Behind the chassis of a radio-controlled mower hangs a steel box with batteries and controls. The part wanted here closes the chassis at the rear and carries that box.

Datum: the line where the box's front wall meets its floor.
- Chassis side plates: inner faces 610 mm apart. They rise 100 mm above the datum, and below the box's floor they run 32 mm back under it.
- Box: the corner at the datum has an outside radius of 4 mm. Four M8 bolts pass through its front wall, 78 mm above the floor, at 140 and 250 mm to each side of the middle.
- In front of the box's wall, a moving cutter deck comes to within 10 mm. It does so up to 60 mm above the datum; higher up it keeps clear of the bolts' nuts and ends.
- Load: the box weighs 25 kg, with its centre about 90 mm behind the wall. Bumps reach 3 g.
- Outdoor use; 500 a year.

At 3 g the box weighs 740 N and, 90 mm out, tips with 66 N m. Four bolts alone could hold it, but then the fitter has to hold the box up while finding the holes. An angle gives the box a ledge to stand on and a wall to bolt to.

The deck leaves 10 mm in front, so the wall is a single 4 mm plate and the leg points back, under the box. The leg reaches 32 mm, as far as the side plates do. The wall rises 100 mm, level with their top, and has four 9 mm holes for the M8 bolts.

Laser-cut S235, folded once, does this without a tool. The inside radius of 4 mm matches the box's corner, so the box seats on both faces.

If the angle alone took the tipping as twist, each end would see 33 N m: 3 × 33,000 / (136 × 4²) = 45 MPa in shear. The ends are welded to the side plates, and the chassis is painted after that.

The model, in OpenSCAD:

```openscad
// Rear member.

$fn = 96;

PLATE = 4;
RAIL = 5;
EDGE_BREAK = 0.3;  // on large sheet pieces that a hand meets; small ones are tumbled
M8_HOLE = 9;
HALF = 310;
TOP = 330;
INSIDE = HALF - RAIL;
LEDGE = 32;
BOX_FLOOR = 230;
BOX_BOLTS = [-250, -140, 140, 250];
BOX_BOLT_Z = 308;

HEIGHT = TOP - BOX_FLOOR;
BEND = PLATE;  // inner radius of the fold
eps = 0.01;
over = 1;      // how far the bevel tools run past the edges

// The open side of the fold, with its boundary moved outwards from the inner skin.
module fold_side(out) {
    far = 2 * TOP;
    hull() {
        translate([BEND, BEND]) circle(BEND + out);
        translate([-out, far]) square(1);
        translate([far, -out]) square(1);
        translate([far, far]) square(1);
    }
}

// The section of the folded sheet, with the edges of both tips broken.
module folded() {
    difference() {
        intersection() {
            fold_side(PLATE);
            translate([-2 * PLATE, -2 * PLATE])
                square([LEDGE + 2 * PLATE, HEIGHT + 2 * PLATE]);
        }
        fold_side(0);
        for (corner = [[-PLATE, HEIGHT], [0, HEIGHT], [LEDGE, -PLATE], [LEDGE, 0]])
            translate(corner) rotate(45) square(EDGE_BREAK * sqrt(2), center = true);
    }
}

// Everything within the outer skin, tapered at both ends.
module outer_bevel() {
    hull() {
        linear_extrude(2 * (INSIDE - EDGE_BREAK - over), center = true)
            fold_side(PLATE + over);
        linear_extrude(2 * (INSIDE + over), center = true)
            fold_side(PLATE - EDGE_BREAK - over);
    }
}

// Cutter that flares out through the inner skin at one end.
module inner_bevel() {
    hull() {
        translate([0, 0, INSIDE - EDGE_BREAK - over])
            linear_extrude(eps) fold_side(-over);
        translate([0, 0, INSIDE + over])
            linear_extrude(eps) fold_side(EDGE_BREAK + over);
    }
}

module sheet() {
    difference() {
        intersection() {
            linear_extrude(2 * INSIDE, center = true) folded();
            outer_bevel();
        }
        for (end = [0, 1])
            mirror([0, 0, end]) inner_bevel();
    }
}

difference() {
    rotate([90, 0, 90]) sheet();
    for (x = BOX_BOLTS)
        translate([x, 0, BOX_BOLT_Z - BOX_FLOOR])
            rotate([90, 0, 0])
                cylinder(h = 4 * PLATE, d = M8_HOLE, center = true);
}
```
